- Closes the back of a hand exoskeleton's controller housing; the therapist reaches the force setting and the USB socket through it.
- Datum: the housing's lower left corner, seen with x right and z up; y = 0 on its open rim.
- Rim: 33.5 x 108 mm, corner radius 3.
- M3 threads at (4, 4.5), (4, 103.5) and (29.5, 103.5).
- USB mini-B socket behind (20, 43); the plug's body must pass.
- Force trimmer behind (21.1, 13), turned by a small screwdriver.
- The left wall, 2.4 mm thick, has an open notch from z = 8.5 to 40.5, 12 mm deep. Three grommets for 7 mm holes sit at its bottom, at z = 14, 24.5 and 35, and must not slide out.
- No load but handling. Dry room; 10 a year.

A flat plate would leave the notch open and the grommets loose. So the lid carries a tongue on its left edge, 2.4 mm thick like the wall, that reaches 11.75 mm into the notch. Three half-round cuts in its end close on the grommets and complete their holes. It has 0.25 mm of play above, below and at the end.

The plate is 3 mm thick and follows the rim. It is printed in PETG on its outer face, with the tongue standing up, so it needs no support.

A window 16 x 13 mm lets the USB plug's body through to its socket. A 4.5 mm hole guides the screwdriver to the trimmer. Five ticks round it, 0.4 mm deep and spread over 280°, let the therapist note a setting and find it again. Three plain holes take the M3 screws, and the outer edge has a 0.5 mm chamfer.

The part in build123d (millimetres):

```python
"""Control lid. Its tongue closes the notch behind the grommets; its window takes a mini-B USB plug. A screwdriver reaches the force trimmer through the hole with the ticks."""

from build123d import *

DRIVE_Z = 172
CASE_TOP = 67
BOARD_T = 1.6
BOX_Z = 131
BOX_W = 33.5
BOX_L = 76
BOX_WALL = 2.4
LID_T = 3
BOX_H = DRIVE_Z + CASE_TOP - BOX_Z
BOARD_X = 28
BOARD_Z = 4
USB_Y = 39
GROMMET_HOLE = 7
LID_SCREWS = [(4, 4.5), (4, BOX_H - 4.5), (BOX_W - 4, BOX_H - 4.5)]
ENTRY_Y, ENTRIES = 64, {"supply": 14, "motor": 24.5, "sensor": 35}  # where the leads enter the housing: y from its front, z from its lower edge
TRIMMER_AT, TRIMMER_H, TRIMMER_HOLE, TICKS = (3.8, 9), 5.3, 4.5, 5  # the trimmer that sets the motor's force, behind the lid
SCREW = {3: (5.5, 2.5, 0.5, 3.4), 4: (7, 3, 0.7, 4.5), 5: (8.5, 4, 0.8, 5.5), 6: (10, 5, 1, 6.6)}


def block(x0, x1, y0, y1, z0, z1):
    return Solid.make_box(x1 - x0, y1 - y0, z1 - z0, Plane((x0, y0, z0)))


def rod(d, start, way, length):
    return Solid.make_cylinder(d / 2, length, Plane(start, z_dir=way))


def entry_notch(start, play=0):
    """The notch in the case's left wall that the grommets run into, or with some play the lid's tongue in it; start is the y of their centres."""
    low, high = min(ENTRIES.values()) - GROMMET_HOLE / 2 - 2, max(ENTRIES.values()) + GROMMET_HOLE / 2 + 2
    return block(0, BOX_WALL, start + play, start + BOX_L - ENTRY_Y, low + play, high - play)


trimmer = (BOARD_X - BOARD_T - TRIMMER_H, BOARD_Z + TRIMMER_AT[1])
with BuildPart() as part:
    with BuildSketch(Plane.XZ):
        RectangleRounded(BOX_W, BOX_H, 3, align=Align.MIN)
    extrude(amount=-LID_T)
    chamfer(part.edges().group_by(Axis.Y)[-1], 0.5)
    with BuildSketch(Plane.XZ):
        with Locations((BOARD_X - 8, BOARD_Z + USB_Y)):
            RectangleRounded(16, 13, 2)
        with Locations(*LID_SCREWS):
            Circle(SCREW[3][3] / 2)
        with Locations(trimmer):
            Circle(TRIMMER_HOLE / 2)
    extrude(amount=-LID_T, mode=Mode.SUBTRACT)
    with BuildSketch(Plane.XZ.offset(-LID_T)):
        with Locations(trimmer):
            with PolarLocations(TRIMMER_HOLE + 0.5, TICKS, -50, 280, endpoint=True):
                Rectangle(2.5, 0.8)
    extrude(amount=0.4, mode=Mode.SUBTRACT)
    add(entry_notch(ENTRY_Y - BOX_L, 0.25))
    add([rod(GROMMET_HOLE, (0, ENTRY_Y - BOX_L, z), (1, 0, 0), BOX_WALL) for z in ENTRIES.values()], mode=Mode.SUBTRACT)

result = part.part
```
